Between the two decks of a room-mapping robot, a scanning head turns at 600 rpm, and this cap covers its optics and clamps their board to the rotor. Taking heights from the board's top face and x from the spin axis, the board is 48 mm across and 1.2 mm thick and rests on three posts, at 19.5 mm radius and at 60, 180 and 300°, bored for 2.2 mm tapping screws; the optics fill x -14 to 2 mm and 15.5 mm to each side, up to 9.3 mm, and look toward -x through two 7.4 mm barrels, 11 mm either side of the axis, centred at 4.8 mm and ending at x -21.5 mm. A fixed cover lies 3.2 mm below the datum and a deck 23 mm above it, in dry rooms at 5 to 40 °C, and we need 1,000 a year.

A light, round cup suits a spinning head, and at 1,000 a year I mould it in ABS. The wall is 1.5 mm, with 1° of draft on the sides.

The cup is 57.4 mm across, which clears the board by about 3 mm all round. Its rim stops 0.5 mm above the fixed cover, to keep fingers and fluff out without rubbing. The roof leaves 2 mm over the optics.

Three wells reach down from the roof to the board. Their floors press it onto the posts, so the same three screws hold cap and board, and the heads lie deep inside. An 8 mm screw passes 1.5 mm of floor and 1.2 mm of board and bites 5.3 mm into the post. The well at 180° fits between the two barrels with 3.8 mm to spare on each side.

The two 8.4 mm eyes are parallel, so one slide in the mould forms both.

The part in CadQuery (millimetres):

```python
"""Lidar cap. z = 0 lies 12.7 mm below the board's top face."""

import math
import cadquery as cq

LIDAR_R = 28.7
LIDAR_WALL = 1.5
RANGER_Z = 11.5
RANGER_T = 1.2
CAP_Z, CAP_TOP, CAP_SCREW_R, SCAN_Z, EYE_Y, EYE_D = 10, 25.5, 19.5, 17.5, 11, 8.4
DRAFT = 1
SLOPE = math.tan(math.radians(DRAFT))
SIDES = (-1, 1)  # signs of y for the two eyes


def cap_screws(z):
    """The three screw positions at height z, on a workplane that faces down."""
    plane = cq.Plane(origin=(0, 0, z), xDir=(1, 0, 0), normal=(0, 0, -1))
    return cq.Workplane(plane).polarArray(CAP_SCREW_R, 60, 360, 3)


def lidar_eyes():
    """The openings for the laser and the lens."""
    return (
        cq.Workplane("YZ", origin=(-LIDAR_R - 1, 0, SCAN_Z))
        .pushPoints([(s * EYE_Y, 0) for s in SIDES])
        .circle(EYE_D / 2)
        .extrude(8.5, taper=DRAFT)
    )


def make_lidar_cap():
    height, floor = CAP_TOP - CAP_Z, RANGER_Z + RANGER_T
    inner = LIDAR_R - LIDAR_WALL
    cap = (
        cq.Workplane("XZ")
        .polyline([
            (inner, CAP_Z), (LIDAR_R, CAP_Z), (LIDAR_R - SLOPE * height, CAP_TOP), (0, CAP_TOP),
            (0, CAP_TOP - LIDAR_WALL), (inner - SLOPE * height, CAP_TOP - LIDAR_WALL),
        ])
        .close()
        .revolve(360, (0, 0, 0), (0, 1, 0))
    )
    cap = cap.faces(">Z").edges("%CIRCLE").fillet(1.5)
    cap = cap.faces("|Z").faces(">Z[-2]").edges("%CIRCLE").fillet(0.6)

    wells = cap_screws(CAP_TOP - 1).circle(7.2 / 2).extrude(CAP_TOP - 1 - floor, taper=DRAFT)  # screw wells
    bores = cap_screws(CAP_TOP).circle(4.7 / 2).extrude(CAP_TOP - floor - LIDAR_WALL, taper=0.6)
    holes = cap_screws(floor + 2).circle(2.4 / 2).extrude(2)
    return cap.union(wells).cut(bores).cut(holes).cut(lidar_eyes())


result = make_lidar_cap()
```
